- The moving output of a micro linear servo: a screw drives it, and it pulls a pushrod.
- Datum: screw axis, and the part's mid-length.
- Brass screw M1.4 x 0.3, fed in from one end during assembly; it has to find the thread.
- Guide channel 2.6 mm wide, roof 1.25 mm above the axis. Above the roof, a 1.05 mm slot through to 1.85 mm. Travel leaves room for 5.8 mm of length, but only 4.9 mm higher than 0.85 mm below the axis.
- Pushrods: bent piano wire of 0.4, 0.5 or 0.6 mm, clear of the housing's top at 1.85 mm.
- Underneath it carries a bronze contact, 0.05 mm thick, with 0.55 mm holes 1.1 and 2.1 mm from the middle, away from the screw's entry end. The contact's face sits 1.6 mm below the axis.
- 3.6 N on the pushrod in a jam. 100,000 a year; one mould side action.

Nut, guide and pushrod tab are one PA6 moulding, made on its side with a single core pin for the nut, then tapped. Nylon runs well on a greased brass screw.

The foot is 5.3 x 2.3 mm and the nut 4.2 mm long, both inside the channel's limits. The nut's top leaves 0.1 mm under the roof. A 0.9 mm tab in the 1.05 mm slot keeps the part from turning with the screw.

Three holes of 0.5, 0.6 and 0.7 mm take the three wires. They lie 2.75 mm above the axis, so even the largest clears the housing by 0.55 mm. In a jam the tab bends at the nut's top with 3.6 x 1.6 = 5.8 N·mm, about 2 MPa over its 4.2 mm length.

A 1.7 mm countersink guides the screw in. Two tapered pegs pass through the contact's holes and are melted over it, which centres it without play.

The part in CadQuery (millimetres):

```python
"""Slider. Foot, nut and tab. The pegs under the foot are moulded as cones and melted over the wiper."""

import cadquery as cq

SCREW_D, LEAD = 1.4, 0.3  # M1.4 (ISO 261): the screw's unthreaded front end, up to 0.97 thick, must pass the nut's core hole of 1.1
TAB_L, TAB_T, TAB_TOP, TAB_R = 4.2, 0.9, 3.6, 0.9
LINK_Z, LINK_PITCH, LINK_HOLES = 2.75, 1.0, (0.5, 0.6, 0.7)  # for piano-wire pushrods
NUT_W, NUT_TOP, NUT_R, NUT_MOUTH_D = 2.3, 1.15, 0.9, 1.7
FOOT_L, FOOT_W, FOOT_TOP, FOOT_BOTTOM = 5.3, 2.3, -1.0, -1.6
PEG_XS, PEG_D, PEG_TIP_D, STAKE_D, STAKE_H = (-2.1, -1.1), 0.55, 0.45, 0.9, 0.25  # tapered pegs centre the wiper without play
WIPER_T = 0.05
BASE = (True, True, False)


def nut_mouth():
    """The countersink where the screw enters the nut, down to the thread's core."""
    return cq.Workplane(
        obj=cq.Solid.makeCone(
            NUT_MOUTH_D / 2,
            (SCREW_D - LEAD) / 2,
            (NUT_MOUTH_D - SCREW_D + LEAD) / 2,
            pnt=cq.Vector(TAB_L / 2, 0, 0),
            dir=cq.Vector(-1, 0, 0),
        )
    )


staked = True

tab = (
    cq.Workplane("XY")
    .box(TAB_L, TAB_T, TAB_TOP, centered=BASE)
    .edges("|Y and >Z")
    .fillet(TAB_R)
    .edges("(<Y or >Y) and (not <Z)")
    .fillet(0.2)
)
nut = (
    cq.Workplane("XY", origin=(0, 0, FOOT_TOP))
    .box(TAB_L, NUT_W, NUT_TOP - FOOT_TOP, centered=BASE)
    .edges("|X and >Z")
    .fillet(NUT_R)
)
foot = (
    cq.Workplane("XY", origin=(0, 0, FOOT_BOTTOM))
    .box(FOOT_L, FOOT_W, FOOT_TOP - FOOT_BOTTOM, centered=BASE)
    .edges("|Z")
    .fillet(0.2)
)
slider = tab.union(nut).union(foot)

peg = cq.Workplane("XY").circle(PEG_D / 2).extrude(-WIPER_T)
if staked:
    tip = cq.Workplane("XY", origin=(0, 0, -WIPER_T)).circle(STAKE_D / 2).extrude(-STAKE_H)
else:
    tip = cq.Workplane(
        obj=cq.Solid.makeCone(
            PEG_D / 2,
            PEG_TIP_D / 2,
            STAKE_H * (2 * STAKE_D / (PEG_D + PEG_TIP_D)) ** 2,
            pnt=cq.Vector(0, 0, -WIPER_T),
            dir=cq.Vector(0, 0, -1),
        )
    )
peg = peg.union(tip)
for x in PEG_XS:
    slider = slider.union(peg.translate((x, 0, FOOT_BOTTOM)))

for k, diameter in enumerate(LINK_HOLES):
    slider = slider.cut(
        cq.Workplane("XZ")
        .center((k - 1) * LINK_PITCH, LINK_Z)
        .circle(diameter / 2)
        .extrude(TAB_T, both=True)
    )

slider = slider.cut(cq.Workplane("YZ").circle(SCREW_D / 2).extrude(TAB_L / 2, both=True))
slider = slider.cut(nut_mouth())

result = slider
```
